Where the lead leaves a model yacht's winch servo, water must stay out and a tug must not reach the solder joints.

- Lead: flat ribbon of three round cores side by side, each 1.3 mm across. It is threaded through before it is soldered.
- Opening: a notch 5.6 mm wide and 4.0 mm high in an aluminium wall 1.4 mm thick. It is open at the bottom until a flat base closes it.
- The lead's centre is 2.15 mm above that base.
- Inside, a circuit board begins 2.75 mm in from the wall's outer face.
- Outside, the lead gets bent in all directions. The unit drops through a tray with a relief 8 mm wide, reaching 2.25 mm out from the wall.
- Salt water, with grease nearby.
- 10,000 a year.

The notch is open at the bottom, so the grommet can be threaded on the lead first and slid in from below, and the base then traps it. It is moulded in NBR, which stands grease and salt water.

Two flanges 0.9 mm thick and 6.8 mm wide straddle the wall, so a tug either way pulls on the aluminium. The inner one stops 0.45 mm short of the board; the outer one passes the tray's relief. Between them the body is 0.4 mm larger than the notch in both directions, and closing the base squeezes it tight.

Each core runs in a round way 1.14 mm across, which grips its 1.3 mm insulation. That seals the core and takes the pull.

Outside, the grommet ends at the outer flange. A boot that tapers to a tip 4.75 mm from the wall would spread the bending of the lead, but it would keep the unit out of its tray: folded against the 0.9 mm flange, even a tip 2.9 mm thick needs 3.8 mm, and the relief gives 2.25 mm. The lead folded flat over the flange takes 0.9 + 1.3 = 2.2 mm, which leaves 0.05 mm. The flange has a small funnel, because three limp cores are hard to thread into tight holes. The funnel widens the outer 0.7 mm of the ways, so they grip over 2.5 mm, where the boot would give 6.4 mm. Their grip and seal, the bending of the lead at the flange, and the unit's drop into its tray need a trial.

The model, in CadQuery:

```python
"""Grommet."""

import cadquery as cq

BASE_TOP = 3.6
LEAD_IN = 0.3  # flare of the funnel's mouth over a core
METAL_WALL = 1.4
NOTCH_W, NOTCH_H = 5.6, 4.0
CORE_D, LEAD_Z = 1.3, 5.75
GROMMET_FLANGE, GROMMET_SQUEEZE, LEAD_GRIP = (6.8, 5.0, 0.9), 0.4, 0.08


def lead_way(length):
    """Grips the three cores of the ribbon, to seal them and take a pull."""
    cores = (
        cq.Workplane("YZ")
        .rarray(CORE_D, CORE_D, 3, 1)
        .circle(CORE_D / 2 - LEAD_GRIP)
        .extrude(length, both=True)
    )
    web = cq.Workplane("YZ").rect(2 * CORE_D, 0.3).extrude(length, both=True)
    return cores.union(web)


def grommet_skin():
    """Along x, with the case's outer face at the origin and the lead on the axis."""
    wide, high, thick = GROMMET_FLANGE
    inner = cq.Workplane("XY", origin=(-METAL_WALL - thick, 0, BASE_TOP - LEAD_Z))
    flange = inner.box(thick, wide, high, centered=(False, True, False))
    neck = inner.box(
        METAL_WALL + thick,
        NOTCH_W + GROMMET_SQUEEZE,
        NOTCH_H + GROMMET_SQUEEZE,
        centered=(False, True, False),
    )
    # ends here, so that the lead can fold flat within the tray's relief
    outer = cq.Workplane("YZ").rect(wide, high).extrude(thick).edges("|X").fillet(0.5)
    return flange.union(neck).union(outer)


def lead_mouth():
    """The funnel in the outer flange, through which the lead is threaded"""
    small, large = CORE_D - LEAD_IN, CORE_D + LEAD_IN
    return (
        cq.Workplane("YZ", origin=(GROMMET_FLANGE[2] - 3 * LEAD_IN, 0, 0))
        .slot2D(2 * CORE_D + small, small)
        .workplane(offset=3 * LEAD_IN)
        .slot2D(2 * CORE_D + large, large)
        .loft()
    )


result = (
    grommet_skin()
    .cut(lead_mouth())
    .cut(lead_way(METAL_WALL + 2 * GROMMET_FLANGE[2]))
)
```
